A toothed belt pulls a wafer slide along its rail, and this part joins the two. The datum is the middle of the belt's back where it is gripped: x along the belt, y back, z up, in mm.

- Belt: 6 wide, gripped from below by a clamp 16 long and 14 wide, with two M2.5 screws at y ±4.6.
- Slide: a notch in its rear edge, 20.1 wide, with its floor at y 2.25, from z 30.4 to 38.4. It has M3 threads at x ±5, z 34.4.
- Sensor flag, 1 thick: seat facing back at y 4.25, M2.5 screws at x -25 and -15, z 4.

The part travels 194 along x. A fixed bar lies over the belt, with its underside at z 9.4 and its back at y 1.25. A cover stands at y 8.75.

The belt pulls with up to 105 N either way; steps are 0.12. Cleanroom, 60 a year.

The belt lies under a fixed bar and the slide above it, so the part is an angle that goes round the back of the bar. It is milled from 6061 aluminium and black anodised.

The upright fits a 7.5 mm gap between bar and cover. At 5.5 mm thick it keeps 1 mm on each side. It is 20 mm wide along the pull, where the strength is needed: 105 x 31 / (5.5 x 20² / 6) = 9 MPa at the slide's lower edge. It bends by about 0.004 mm, small against a 0.12 mm step. The M3 heads are sunk to clear the cover.

The joint with the slide is both screwed and bonded, because the screws alone do not hold the full pull. The turning load puts 105 x 35 / 10 = 370 N on each M3 screw, and friction holds only about 1700 x 0.15 = 260 N. The notch stops the turn late: its 0.1 mm of play over 8 mm of height lets the belt end swing 0.1 / 8 x 35 = 0.4 mm each way, over three steps. So the upright is also bonded into the notch with structural epoxy, over the whole 20 x 8 mm floor and both sides, before the screws are tightened. Epoxy holds poorly on sealed anodising, so these faces of arm and notch are first rubbed down to bare metal and degreased. The floor's stiffness against turning is 20 x 8 x (20² + 8²) / 12 = 6200 mm⁴, and its corners lie 10.8 mm from its middle, so the turning load shears the bond there by 105 x 35 x 10.8 / 6200 = 6.4 MPa. The pull itself and the area lost to the screw holes bring this to about 8 MPa, and such an epoxy carries about 20. The belt is not driven until the epoxy has cured. From then on arm and slide are replaced as a pair; the belt still comes free at its clamp.

The foot is 8 mm thick, which leaves 1.4 mm under the bar and holds the clamp's M2.5 threads, 5.5 mm deep. An ear beside it carries the flag. The ear is set back 3.5 mm from the upright's rear face, so flag and screw heads stay within the arm's depth.

The part in FreeCAD (millimetres):

```python
"""Drive arm."""

import math

import FreeCAD as App
import Part
from FreeCAD import Vector

DOWN = Vector(0, 0, -1)
BACK = Vector(0, 1, 0)
BOTH = (-1, 1)
PITCH = {2: 0.4, 2.5: 0.45, 3: 0.5, 4: 0.7, 5: 0.8, 6: 1, 10: 1}
CLEARANCE = {2: 2.4, 2.5: 2.9, 3: 3.4, 4: 4.5, 5: 5.5, 6: 6.6}
COUNTERBORE = {3: 6, 4: 8, 5: 9.5, 6: 11}
GUIDE_H = 10
SHOULDER = 1  # the milled edge that each rail lies against
BELT_PITCH = 2
BELT_T = 0.8
BELT_CORD = 0.25
FLAG_T = 1
MILLED_R = {8: 4.5, 12: 6.5}  # inside corners, by cutter


class Screws:
    """A set of like screws. seats: where heads bear; out: the way the heads face; grip: from there to the tapped piece."""

    def __init__(self, m, length, out, seats, grip):
        self.m = m
        self.length = length
        self.out = out
        self.seats = seats
        self.grip = grip


def moved(points, by):
    return [p + by for p in points]


def tip_radius(teeth):
    return round(teeth * BELT_PITCH / math.tau - BELT_CORD, 2)


REACH, HOME = 190, 4  # the slide's travel to the left and to the right
LOWER_AT = Vector(0, 5, 101.5)
BODY_H = 77
BODY_WALL = 6
INSIDE_Y = LOWER_AT.y + BODY_WALL
MOTOR_AT = Vector(150, LOWER_AT.y, 147)
MODULE = 0.5
PINION_TEETH = 28
WHEEL_TEETH = 70
SMALL_TEETH = 30
PULLEY_L = 14
SPIGOT_L = 5
FLANGE_T = 1.5
BELT_OFF = (SPIGOT_L + PULLEY_L - FLANGE_T) / 2
IDLER_PLATE_T = 6
IDLER_SUNK = 2
IDLER_COLLAR = 2
GEAR_PIN = IDLER_PLATE_T - IDLER_SUNK + IDLER_COLLAR
DRIVE_AT = Vector(MOTOR_AT.x - MODULE * (PINION_TEETH + WHEEL_TEETH) / 2, INSIDE_Y + GEAR_PIN, MOTOR_AT.z)
SLIDE_RAIL = LOWER_AT + Vector(0, 13, BODY_H - SHOULDER)
SADDLE_AT = SLIDE_RAIL + Vector((REACH - HOME) / 2, 0, GUIDE_H)
SADDLE_T = 8
CLAMP_W = 14
CLAMP_T = 3.2
CLAMP_PITCH = 9.2
DRIVE_ARM_AT = Vector(SADDLE_AT.x, DRIVE_AT.y + BELT_OFF, DRIVE_AT.z + tip_radius(SMALL_TEETH) + BELT_T)
DRIVE_ARM_L, DRIVE_ARM_YS, DRIVE_PAD_T = 20, (28, 33.5), 8  # the upright is bonded into the slide's notch as well as screwed
DRIVE_ARM_SCREWS = Screws(3, 8, BACK, [Vector(SADDLE_AT.x + 5 * s, DRIVE_ARM_YS[0] + 2.3, SADDLE_AT.z + SADDLE_T / 2) for s in BOTH], 2.3)
EAR_L, EAR_Y = 20, 30  # the flag hangs beside the clamp and behind the belt
SLIDE_FLAG_AT = Vector(DRIVE_ARM_AT.x - (DRIVE_ARM_L + EAR_L) / 2, EAR_Y, DRIVE_ARM_AT.z + DRIVE_PAD_T / 2)
SLIDE_FLAG_SCREWS = Screws(2.5, 6, BACK, moved([Vector(5 * s, FLAG_T, 0) for s in BOTH], SLIDE_FLAG_AT), FLAG_T)
CLAMP_SCREWS = Screws(2.5, 8, DOWN, [DRIVE_ARM_AT + DOWN * CLAMP_T + BACK * (s * CLAMP_PITCH / 2) for s in BOTH], CLAMP_T)


def block(xs, ys, zs):
    return Part.makeBox(xs[1] - xs[0], ys[1] - ys[0], zs[1] - zs[0], Vector(xs[0], ys[0], zs[0]))


def span(size, middle=0):
    return middle - size / 2, middle + size / 2


def bore(way, points, d, depth):
    """Flat-bottomed or through holes, from a face that looks along way."""
    return [Part.makeCylinder(d / 2, depth, p, way * -1) for p in points]


def drill(way, points, d, depth):
    tips = [Part.makeCone(d / 2, 0, 0.3 * d, p - way * depth, way * -1) for p in points]
    return [hole.fuse(tip) for hole, tip in zip(bore(way, points, d, depth), tips)]


def tap(way, points, m, depth):
    return bore(way, points, m, depth) + drill(way, points, m - PITCH[m], depth + 2 * PITCH[m])


def pass_screws(screws, origin, sunk):
    """Clearance holes for a set of screws, counterbored up from their seats by sunk."""
    seats = moved(screws.seats, origin * -1)
    holes = bore(screws.out, seats, CLEARANCE[screws.m], screws.grip)
    return holes + bore(screws.out * -1, seats, COUNTERBORE[screws.m], sunk)


def take_screws(screws, origin):
    """Blind tapped holes for a set of screws."""
    depth = math.ceil(2 * (screws.length - screws.grip + 1.5 * PITCH[screws.m])) / 2
    return tap(screws.out, moved(screws.seats, origin * -1 - screws.out * screws.grip), screws.m, depth)


near, far, seat = (y - DRIVE_ARM_AT.y for y in (*DRIVE_ARM_YS, EAR_Y))
(left, right), top = span(DRIVE_ARM_L), SADDLE_AT.z + SADDLE_T - DRIVE_ARM_AT.z
ear = left - EAR_L
front = -CLAMP_W / 2

radius = MILLED_R[12]
corner = radius * (1 - math.sqrt(0.5))
sides = Part.makePolygon([
    Vector(left - radius, front, DRIVE_PAD_T),
    Vector(ear, front, DRIVE_PAD_T),
    Vector(ear, front, 0),
    Vector(right, front, 0),
    Vector(right, front, top),
    Vector(left, front, top),
    Vector(left, front, DRIVE_PAD_T + radius),
])
inside = Part.Arc(
    Vector(left, front, DRIVE_PAD_T + radius),
    Vector(left - corner, front, DRIVE_PAD_T + corner),
    Vector(left - radius, front, DRIVE_PAD_T),
).toShape()
profile = Part.Face(Part.Wire(sides.Edges + [inside]))

arm = profile.extrude(BACK * (far - front))
arm = arm.cut(block((ear, right), (front, near), (DRIVE_PAD_T, top)))
arm = arm.cut(block((ear, left), (seat, far), (0, top)))
arm = arm.cut(pass_screws(DRIVE_ARM_SCREWS, DRIVE_ARM_AT, 4))
arm = arm.cut(take_screws(CLAMP_SCREWS, DRIVE_ARM_AT))
arm = arm.cut(take_screws(SLIDE_FLAG_SCREWS, DRIVE_ARM_AT))

result = arm.removeSplitter()
Part.show(result)
```
